- Fixes a drone's landing leg under its hub plate. Datum: the point where the leg's axis meets the plate's underside.
- The leg is a carbon tube, 25 mm outside. It leans outward 13.5° from the plate's normal, and its top end lies 12.7 mm from the datum along its axis.
- The 2 mm plate has four 3.4 mm holes, 9 mm inboard and outboard of the datum and 21 mm fore and aft.
- The plate ends 27 mm outboard of the datum. Under it are two M3 screw heads, 5.7 mm across, 22 mm outboard and 16 mm fore and aft, and a 10 mm rail that runs fore and aft 23 mm inboard, its axis 13 mm down.
- In a hard landing 84 N acts on the leg 352 mm down its axis, mostly upward, with 38 N of it outward.
- A broken leg must come out without taking the bracket off.
- Rough ground, outdoors. 200 a year.

The load is mainly bending: 54 N across the leg, 308 mm below the bracket's mouth, gives 17 N m. The bracket therefore needs a deep socket and a broad foot.

I mill it from 6061 with the socket square to the block and the top face cut at 13.5°, so the lean is in the part and the plate's holes stay plain. The socket is 32 mm outside and holds 31 mm of tube. A 1.5 mm saw slit on the outboard side, with two M3 screws across it, grips the leg and lets it go for a change. The slit stops at least 1.5 mm below the flange, which stays whole.

A 40 mm saw can't cut this slit: its centre would lie only 4.5 mm outside the lugs that the screws cross, and the bore of such a saw is already 10 mm. The slit is therefore made with a 63 mm saw on an arbor of at most 30 mm, with the saw's centre stopping 41 mm outboard of the leg's axis and 38.7 mm down it from the datum. The arbor then clears the lugs by 1 mm. That slits the lower 19 mm of the socket. The bore above stays closed, and at 25 mm it would have no play to let the tube in or out, so the whole bore is 25.1 mm.

The flange is 52 mm long fore and aft and reaches 25 mm outboard. When the foot is pushed outward, the bracket pivots on that outer edge. The two inboard screws then have a 34 mm lever and see at most about 250 N each, which M3 threads in the flange carry easily.

The part in CadQuery (millimetres):

```python
"""Leg bracket. z runs up the leg, x outboard; the origin lies on the hub plate."""

import math
import cadquery as cq

CLEAR = {2: 2.4, 2.5: 2.9, 3: 3.4}
LEAD_IN = 0.4
ARM_Z = 372
PLATE_T = 2
HUB_GAP = 30
FLOOR_Z = ARM_Z - HUB_GAP / 2
BELLY_Z = FLOOR_Z - PLATE_T
TUBE_D = 25
SPLAY = 13.5
SKID_Z = 13
LEG_L = 330
LEG_REACH = (BELLY_Z - SKID_Z) / math.cos(math.radians(SPLAY))
TEE_SEAT = 9
BRACKET_D, BRACKET_L, BRACKET_FLANGE, BRACKET_W, BRACKET_SCREW = 32, 44, 10, 52, (9, 21)
LUG_X, LUG_W, LUG_SCREW_X, LUG_SCREW_Z = 25, 14, 21, (-25, -38)
BRACKET_BORE = TUBE_D + 0.1  # play for the tube, as the socket's top isn't slit
SLIT, SAW_D = 1.5, 63
SAW_END = (TUBE_D / 2 - 3 + SAW_D / 2, LUG_SCREW_Z[0] - 13.7)  # the saw's centre; an arbor of up to 30 mm clears the lugs

seat = cq.Plane(cq.Location((0, 0, 0), (0, 1, 0), SPLAY))

socket = (
    cq.Workplane("XY", origin=(0, 0, -BRACKET_L))
    .circle(BRACKET_D / 2)
    .extrude(BRACKET_L - BRACKET_FLANGE)
    .center(LUG_X / 2, 0)
    .rect(LUG_X, LUG_W)
    .extrude(BRACKET_L - BRACKET_FLANGE)
    .edges("|Z").edges("not >X").fillet(6.2)
    .edges("|Z").edges(">X").fillet(1)
)

side = [(-BRACKET_D / 2, 10), (-14, BRACKET_W / 2), (14, BRACKET_W / 2), (BRACKET_D / 2, LUG_W / 2 + 5), (LUG_X, LUG_W / 2 + 3)]
flange = (
    cq.Workplane("XY", origin=(0, 0, -BRACKET_FLANGE))
    .polyline([(x, -y) for x, y in side] + side[::-1])
    .close()
    .extrude(2 * BRACKET_FLANGE)
    .edges("|Z").edges("not >X").fillet(5.2)
    .edges("|Z").edges(">X").fillet(2)
)

above = cq.Workplane(seat).rect(2 * BRACKET_W, 2 * BRACKET_W).extrude(BRACKET_W)
bore = (
    cq.Workplane("XY", origin=(0, 0, -BRACKET_L))
    .circle(BRACKET_BORE / 2)
    .extrude(BRACKET_L - (LEG_REACH - TEE_SEAT - LEG_L))
)
# the slit, as the saw leaves it
slit = (
    cq.Workplane("XZ")
    .center(SAW_END[0], SAW_END[1] - BRACKET_L / 2)
    .slot2D(BRACKET_L + SAW_D, SAW_D, 90)
    .extrude(SLIT / 2, both=True)
)

bracket = (
    socket.union(flange)
    .cut(above)
    .cut(bore)
    .edges(cq.selectors.NearestToPointSelector((0, 0, -BRACKET_L)))
    .chamfer(LEAD_IN)
    .cut(slit)
)
bracket = (
    bracket.copyWorkplane(cq.Workplane("XZ", origin=(0, -LUG_W / 2, 0)))
    .pushPoints([(LUG_SCREW_X, z) for z in LUG_SCREW_Z])
    .cboreHole(3, CLEAR[3], LUG_W / 2)
)
bracket = (
    bracket.copyWorkplane(cq.Workplane(seat))
    .rarray(2 * BRACKET_SCREW[0], 2 * BRACKET_SCREW[1], 2, 2)
    .hole(3, 2 * BRACKET_FLANGE)
)

result = bracket
```
